The roll motor of a robot's forearm drives a belt inside a case on the elbow housing. We need a removable cover, so that a fitter can lay the belt on and check its tension.

Datum is the roll axis, with x towards the motor, whose shaft stands at x 129.4. The open side of the case is a flat seat 139 ahead of the elbow axis. The case ends at x 168, and its half height falls evenly from 60 at x 70 to 36 at x 165. Towards the axis the opening ends at a round wall of radius 105. The motor's pulley and its screw reach 136.2 ahead.

Two M4 screws come from the rear, at x 120.4 and 40 above and below the axis, through 29 mm of housing. Slivers over 1 mm must stay out. People brush against it. 400 a year.

Since the pulley stops 2.8 mm short of the seat, a flat plate will do and needs no hollow. I cut it by laser from 12 mm 6061-T6.

The thickness comes from the fastening. Screws from behind leave the front smooth, but they need blind threads. M4 threads 7.5 deep, with their drill points, stay inside 12 mm. A 35 mm screw passes the 29 mm of housing and engages 6.

The outline follows the tapering case out to x 168. On the inner side it is cut to a radius of 105.4, which leaves a seam of 0.4 mm against the round wall, too narrow for slivers. The outer front edge is rounded to 5 mm on the mill and the two tip corners to 6, as hands and sleeves pass there. The plate is painted.

CAD program (build123d, mm):

```python
"""Belt cover. Off, it bares the roll motor's pulley and both spans of its belt; z = 0 on its seat."""

import math
from collections import namedtuple
from build123d import *

CUT = Mode.SUBTRACT


def up(z, x=0, y=0):
    return Plane((x, y, z), (1, 0, 0), (0, 0, 1))


def down(z, x=0, y=0):
    return Plane((x, y, z), (1, 0, 0), (0, 0, -1))


def outline(points, plane=Plane.XY):
    """A flat face through points (u, v); a third number rounds that corner."""
    with BuildSketch(mode=Mode.PRIVATE) as sketch:
        Polygon(*[p[:2] for p in points], align=None)
        for u, v, *radius in points:
            if radius:
                fillet(sketch.vertices().sort_by_distance((u, v, 0))[0], radius[0])
    return plane * sketch.sketch.face()


def turn(profile, plane=Plane.XY, mode=Mode.ADD):
    """Revolves a profile of (radius, height) about the plane's normal."""
    section = outline(profile, Plane(plane.origin, plane.x_dir, -plane.y_dir))
    revolve(section, Axis(plane.origin, plane.z_dir), mode=mode)


def rod(d, start, end, plane=Plane.XY, mode=Mode.ADD):
    turn([(0, start), (d / 2, start), (d / 2, end), (0, end)], plane, mode)


def prism(points, start, end, plane=Plane.XY, mode=Mode.ADD):
    extrude(outline(points, plane.offset(start)), end - start, dir=plane.z_dir, mode=mode)


PITCH = {3: 0.5, 4: 0.7, 5: 0.8, 6: 1, 8: 1.25, 10: 1.5, 12: 1.75, 16: 1.5, 20: 1.5, 32: 1.5}
POINT = math.tan(math.radians(20))  # cone of a 140 degree drill
Holes = namedtuple("Holes", "plane spots d depth kind through sink", defaults=("plain", True, None))  # sink: a counterbore (d, depth)


def tapped(plane, spots, m, depth, through=False):
    return Holes(plane, spots, m, depth, "tapped", through)


def pilot_drill(holes):
    """Diameter and full depth of the drill that goes first."""
    if holes.kind == "tapped":
        return round(holes.d - PITCH[holes.d] + 0.001, 1), holes.depth + 2 * PITCH[holes.d]
    return (holes.d - 0.2, holes.depth + 1) if holes.kind == "reamed" else (holes.d, holes.depth)


def drill(*patterns):
    for holes in patterns:
        r, (d, deep) = holes.d / 2, pilot_drill(holes)
        mouth = [(holes.sink[0] / 2, 0.2), (holes.sink[0] / 2, -holes.sink[1]), (r, -holes.sink[1])] if holes.sink else [(r, 0.2)]
        floor = [(r, -holes.depth - 0.2), (0, -holes.depth - 0.2)] if holes.through else [(r, -holes.depth), (d / 2, -holes.depth), (d / 2, -deep), (0, -deep - POINT * d / 2)]
        with BuildPart(mode=Mode.PRIVATE) as hole:
            turn([(0, 0.2), *mouth, *floor])
        add([holes.plane.location * Pos(*spot) * hole.part for spot in holes.spots], mode=CUT)


COVE_R = 104
CASE_R = 76
CASE_TIP = 168
CASE_TIP_H = 35


def flipped(source, target, spots):
    """Spots of one plane as another, parallel one sees them."""
    seen = [target.to_local_coords(source.from_local_coords(spot)) for spot in spots]
    return [(round(p.X, 3), round(p.Y, 3)) for p in seen]


ROLL_CENTRES = 129.37
BELT_COVER_T = 12
BELT_COVER_R = COVE_R + 1
BELT_COVER_U = -9
BELT_COVER_SCREWS = [(ROLL_CENTRES + BELT_COVER_U, z) for z in (-40, 40)]


def case_half(x):
    """Half the height of the belt case."""
    return CASE_R - 3 + (CASE_TIP_H + 4 - CASE_R) * (x - 20) / (CASE_TIP - 23)


BELT_COVER_EDGE, BELT_COVER_CORNER = 5, 6
BELT_COVER_OUTLINE = [(70, -case_half(70)), *[(CASE_TIP, side * case_half(CASE_TIP), BELT_COVER_CORNER) for side in (-1, 1)], (70, case_half(70))]
BELT_COVER_TAPS = tapped(down(0), flipped(up(0), down(0), BELT_COVER_SCREWS), 4, 7.5)

with BuildPart() as cover:
    prism(BELT_COVER_OUTLINE, 0, BELT_COVER_T)
    fillet([edge for edge in cover.edges().group_by(Axis.Z)[-1] if edge.center().X > 71], BELT_COVER_EDGE)
    rod(2 * BELT_COVER_R + 0.8, -1, BELT_COVER_T + 1, mode=CUT)
    drill(BELT_COVER_TAPS)

result = cover.part
```
